Between shoulder and elbow of a palletizing robot we need a light, stiff link; 120 a year.

It joins two turned aluminium ends. Each has a plug of 122.4 mm diameter, 55 mm long, behind a shoulder of 130 mm with which the link should lie flush. The shoulders are 540 mm apart. Each plug holds two 6 mm dowels, opposite each other, 45 mm from the shoulder at the shoulder-joint end and 34 mm at the elbow end; all four lie in one plane through the link's axis. They fix the angle between the ends and are covered by hose straps afterwards.

The worst bending moment is 1,070 N m. Three wires of 4.2 mm run through the inside. The link is in view, in a dusty hall, and its mass loads the shoulder drive.

Bending about any direction and low mass ask for a thin round tube. Drawn 6061-T6 of 130 × 4 mm is flush with both shoulders and is sawn to 540 mm.

Drawn tube isn't true enough inside for a bonded joint. So each end is bored to 122.6 mm over 56 mm, which leaves 0.1 mm a side for adhesive round the plug. The middle keeps its full wall.

The bored ends are the thinnest section, at 3.7 mm. Their section modulus is about 45,000 mm³, so the stress is 1,070,000 / 45,000 = 24 MPa, a small part of the alloy's strength even with the concentration at a hole.

Four holes of 6.1 mm take the dowels, which lock the bond against twist. They are drilled in a jig, so any tube fits any pair of ends. Only the outside is coated, which leaves the bores bare for the adhesive.

The model, in build123d:

```python
"""Upper arm tube."""

import math
from dataclasses import dataclass, replace
from build123d import *

LEAD = 0.5  # lead-in chamfer


@dataclass(frozen=True)
class Stack:
    """Shaft, brake, encoders and board; drives of neighbouring sizes share all but the brake."""
    name: str
    bearing: tuple  # bore, outside, width, and the diameter between the rings
    shaft_bore: float
    rotor_seat: float
    plate_t: float
    screw: float  # thread of the posts, and of the brake's, end plate's and cap's screws
    plate_screw_l: float
    brake_d: float
    brake_l: float
    brake_pcd: float
    brake_screw_l: float
    disc_d: float
    post_pcd: float
    post_af: float
    posts: tuple  # under the board, and over it
    board_d: float
    socket_r: float
    phase_pitch: float  # of the motor's three terminals or contacts
    tube_d: float
    tube_wall: float
    tube_seal: tuple  # outside and width
    tail_bearing: tuple  # the output encoder's, as bearing
    wire_d: float


@dataclass(frozen=True)
class Drive:
    """One size of joint. z runs along its axis, from the housing's output face toward the cap."""
    name: str
    stack: Stack
    d: float
    wall: float
    flange_d: float  # the output flange, on which the seal runs
    seal_d: float
    seal_w: float
    gear_d: float
    gear_out: float
    gear_bore: float
    wave_l: float
    ring_pcd: float
    ring_screw: tuple
    out_pcd: float
    out_screw: tuple
    out_z: float
    ring_z: float
    case_z: float
    seat_z: float
    seat_t: float
    pilot_d: float
    stator_d: float
    stator_l: float
    rotor_d: float
    lead_d: float  # of each of the motor's three leads
    lead_r: float  # where they come through the end plate
    cap_low: float  # the cap's depth on the side of the branch
    slant: float
    cap_round: float
    ratio: int
    rated: float
    peak: float

    bearing_z = property(lambda g: g.case_z + 4)
    stator_z = property(lambda g: g.bearing_z + g.stack.bearing[2] + 4)
    case_end = property(lambda g: g.stator_z + g.stator_l + 4)
    case_d = property(lambda g: g.pilot_d - 1)
    case_pcd = property(lambda g: (g.case_d + g.stator_d) / 2)
    gear_end = property(lambda g: g.case_z - 2)
    wave_z = property(lambda g: g.gear_end - g.wave_l)
    rear_bearing_z = property(lambda g: g.case_end - PILOT)
    brake_z = property(lambda g: g.case_end + g.stack.plate_t)
    disc_z = property(lambda g: g.brake_z + g.stack.brake_l)
    board_z = property(lambda g: g.brake_z + g.stack.posts[0])
    plate_z = property(lambda g: g.board_z + BOARD_T + g.stack.posts[1])
    tube_l = property(lambda g: round(g.plate_z + COLLET_TOP - TUBE_Z))
    cap_mid = property(lambda g: g.cap_low + g.d / 2 * math.tan(math.radians(g.slant)))


PILOT, BOARD_T, PLATE_T, TUBE_Z = 3, 2.4, 5, 4
COLLET_TOP = 11
CAP_BOSS = 11.4
CAP_FOAM_SET = 2.15
BIG = Stack("Large", bearing=(40, 62, 12, 49), shaft_bore=28, rotor_seat=46, plate_t=13, screw=4, plate_screw_l=20, brake_d=96, brake_l=22, brake_pcd=84, brake_screw_l=30,
            disc_d=50, post_pcd=108, post_af=7, posts=(35, 17), board_d=124, socket_r=52, phase_pitch=13.5, tube_d=25, tube_wall=1.5, tube_seal=(32, 4),
            tail_bearing=(30, 37, 4, 33.2), wire_d=4.2)
MIDDLING = replace(BIG, brake_d=86, brake_l=18, brake_pcd=76, brake_screw_l=25)
LARGE = Drive("Large", BIG, d=208, wall=5, flange_d=175, seal_d=200, seal_w=10, gear_d=190, gear_out=160, gear_bore=120, wave_l=28, ring_pcd=178, ring_screw=(6, 65),
              out_pcd=140, out_screw=(8, 25), out_z=12, ring_z=24, case_z=67, seat_z=77, seat_t=14, pilot_d=162, stator_d=140, stator_l=60, rotor_d=82, lead_d=4.2, lead_r=66,
              cap_low=10, slant=11, cap_round=6, ratio=120, rated=806, peak=1070)
MEDIUM = Drive("Medium", MIDDLING, d=172, wall=4.5, flange_d=145, seal_d=158, seal_w=8, gear_d=142, gear_out=114, gear_bore=80, wave_l=22, ring_pcd=132, ring_screw=(5, 50),
               out_pcd=100, out_screw=(6, 20), out_z=10, ring_z=20, case_z=50, seat_z=58, seat_t=13, pilot_d=122, stator_d=104, stator_l=42, rotor_d=64, lead_d=3.4, lead_r=48,
               cap_low=11, slant=11, cap_round=8, ratio=120, rated=281, peak=459)


@dataclass(frozen=True)
class Socket:
    """The mouth of a branch: a bore for the next piece's spigot. A close ring of countersunk screws holds it, and their cones take the shear without play.
    One pin in the spigot slides into an open slot and clocks it, so that any joint fits any arm, and comes off once the screws are out."""
    d: float
    bore: float
    depth: float
    screw: float
    count: int

    slot = property(lambda k: k.depth / 2 + CLOCK_PIN / 2 + 0.5)


@dataclass(frozen=True)
class Housing:
    """A joint's casting: a barrel along z with a branch along x."""
    name: str
    drive: Drive
    socket: Socket
    branch_z: float
    branch_l: float
    blend: float
    top_post: float

    length = property(lambda h: h.drive.plate_z + PLATE_T + h.top_post + CAP_BOSS)
    rim_z = property(lambda h: h.length - h.drive.cap_mid - CAP_FOAM_SET)


LARGE_SOCKET = Socket(190, LARGE.flange_d, 20, 6, 20)  # outside, bore, depth, and the screws' thread and number
MEDIUM_SOCKET = Socket(160, MEDIUM.flange_d, 20, 6, 12)
CLOCK_PIN = 6
SHOULDER_HOUSING = Housing("Shoulder housing", LARGE, LARGE_SOCKET, branch_z=112, branch_l=172, blend=12, top_post=10)
ELBOW_HOUSING = Housing("Elbow housing", MEDIUM, MEDIUM_SOCKET, branch_z=92, branch_l=160, blend=10, top_post=10)
UPPER_ARM = 985
UPPER_TUBE = (130, 4)
TUBE_LAP = 55
TUBE_SKIM = 0.6
TUBE_PIN_HOLE = 6.1
TUBE_PIN_ANGLES = (90, 270)
UPPER_ROOT, UPPER_TIP = (LARGE_SOCKET, UPPER_TUBE, 6, 62), (MEDIUM_SOCKET, UPPER_TUBE, 3, 42)
UPPER_STRAPS = (285, 746)
Z = Vector(0, 0, 1)


def spot(at, way, x=None):
    """A place whose z looks along way."""
    return Location(Plane(origin=at, z_dir=way) if x is None else Plane(origin=at, x_dir=x, z_dir=way))


def polar(r, angle, z=0.0):
    return Vector(r * math.cos(math.radians(angle)), r * math.sin(math.radians(angle)), z)


def radial(d, turns, z):
    """Places round a diameter that look outward."""
    return [spot(polar(d / 2, a, z), polar(1, a), Z) for a in turns]


def contour(*corners):
    """Half the section of a round piece, from corners (diameter, z); a third number chamfers the corner."""
    points, plain = [], [Vector(c[0] / 2, c[1]) for c in corners]
    for k, (corner, p) in enumerate(zip(corners, plain)):
        sides = (plain[k - 1], plain[(k + 1) % len(plain)])
        points += [p + (q - p).normalized() * corner[2] for q in sides] if len(corner) > 2 else [p]
    with BuildSketch(Plane.XZ) as half:
        with BuildLine():
            Polyline(*points, close=True)
        make_face()
    return half.sketch


def holes(spots, *corners):
    """A hole of this contour (diameter, depth) at each place, against the place's z."""
    with BuildPart() as drill:
        revolve(contour((0, -corners[0][1]), *((d, -deep) for d, deep in corners)), Axis.Z)
    with Locations(*spots):
        add(drill.part, mode=Mode.SUBTRACT)


def drilled(spots, d, depth, proud=0.0):
    """proud starts it above a curved face."""
    holes(spots, (d, -proud), (d, depth), (0, depth))


def tube_bore(tube):
    return tube[0] - 2 * tube[1] + TUBE_SKIM


UPPER_START = SHOULDER_HOUSING.branch_l + sum(UPPER_ROOT[2:])
UPPER_TUBE_L = UPPER_ARM - UPPER_START - ELBOW_HOUSING.branch_l - sum(UPPER_TIP[2:])
UPPER_PINS = UPPER_STRAPS[0] - UPPER_START, UPPER_START + UPPER_TUBE_L - UPPER_STRAPS[1]
tube = UPPER_TUBE
length = UPPER_TUBE_L
pins = UPPER_PINS

(d, wall), bore, deep = tube, tube_bore(tube), TUBE_LAP + 1
with BuildPart() as part:
    revolve(contour((bore, 0, LEAD), (d, 0), (d, length), (bore, length, LEAD), (bore, length - deep), (d - 2 * wall, length - deep - 1), (d - 2 * wall, deep + 1), (bore, deep)), Axis.Z)
    drilled(radial(d, TUBE_PIN_ANGLES, pins[0]) + radial(d, TUBE_PIN_ANGLES, length - pins[1]), TUBE_PIN_HOLE, wall + 2, 1)

result = part.part
```
